Inside a robot joint, this part carries the motor's drive board, takes the heat of its power stage to the housing, and holds the brake's solenoid. Seen along the joint's axis, six M3 posts at 63 mm radius, at 30° and every 60°, support it and continue above it to the cap; the board stands on three M3 screws at 44 mm radius, at 80°, 195° and 290°, over a soft heat pad of 26 x 14 mm centred at x -14, y -30; the solenoid's M8 x 0.75 nose, 10 mm long, sits at 34 mm radius and 120°, and a brake nut 36 mm across turns in the middle. Wires pass at 0° through an opening in the board that starts 41 mm out and is 36 mm wide, and must be tied there; the housing is 140.8 mm across inside, and 10,000 joints are built a year.

Heat enters at one small pad and leaves by six posts, so the plate must spread it sideways. Aluminium 5052-H32 conducts well and blanks cleanly, and 4 mm gives the heat a broad path as well as five turns of thread for the solenoid.

The disc is 137 mm across. It passes the housing with 1.9 mm a side and leaves 3.8 mm of metal outside the post holes. The posts' own studs clamp it, so it needs no screws of its own.

A 39 mm hole in the middle leaves 1.5 mm round the brake nut. At 0° a notch matches the board's opening and runs out through the rim, so wires with plugs on can be laid in from the side. Just inside it is a 4 mm hole, and a cable tie goes round the 2 mm bridge between hole and notch.

The board's three holes and the solenoid's are tapped. The tie's hole is drilled between blanking and tumbling, because its bridge is only half as wide as the sheet is thick and would bulge or tear under a punch. All the rest is blanked flat, then tumbled.

The part in FreeCAD (millimetres):

```python
"""Large heat plate."""

import math

import FreeCAD as App
import Part
from FreeCAD import Vector

CLEAR = {3: 3.4}
BRAKE_DISC = 36
PLATE = 4
TIE_HOLE = 4
SOLENOID_NOSE = 8

# the drive board with its brake
notch = (41, 36)  # where the wire notch begins, and its width
screw_r = 44
screw_angles = (80, 195, 290)
pin_r = 34
pin_angle = 120

# the joint
post_r = 63
post_angles = tuple(range(30, 360, 60))  # of the cap's screws


def polar(r, angle):
    return r * math.cos(math.radians(angle)), r * math.sin(math.radians(angle))


def drill(spots, d):
    """Cylinders for holes through the plate."""
    return [Part.makeCylinder(d / 2, PLATE, Vector(x, y, 0)) for x, y in spots]


def wire_notch():
    start, width = notch
    box = Part.makeBox(40, width, PLATE, Vector(start, -width / 2, 0))
    corners = [e for e in box.Edges
               if abs(e.CenterOfMass.x - start) < 1e-6 and abs(e.CenterOfMass.z - PLATE / 2) < 1e-6]
    return box.makeFillet(3, corners)


def make_heat_plate():
    plate = Part.makeCylinder(post_r + 5.5, PLATE)
    cuts = [wire_notch()]
    cuts += drill([(0, 0)], BRAKE_DISC + 3)
    cuts += drill([(notch[0] - TIE_HOLE, 0)], TIE_HOLE)  # for the tie of the wires
    cuts += drill([polar(post_r, angle) for angle in post_angles], CLEAR[3])
    cuts += drill([polar(screw_r, angle) for angle in screw_angles], 3)
    cuts += drill([polar(pin_r, pin_angle)], SOLENOID_NOSE)
    return plate.cut(cuts)


result = make_heat_plate()
Part.show(result)
```
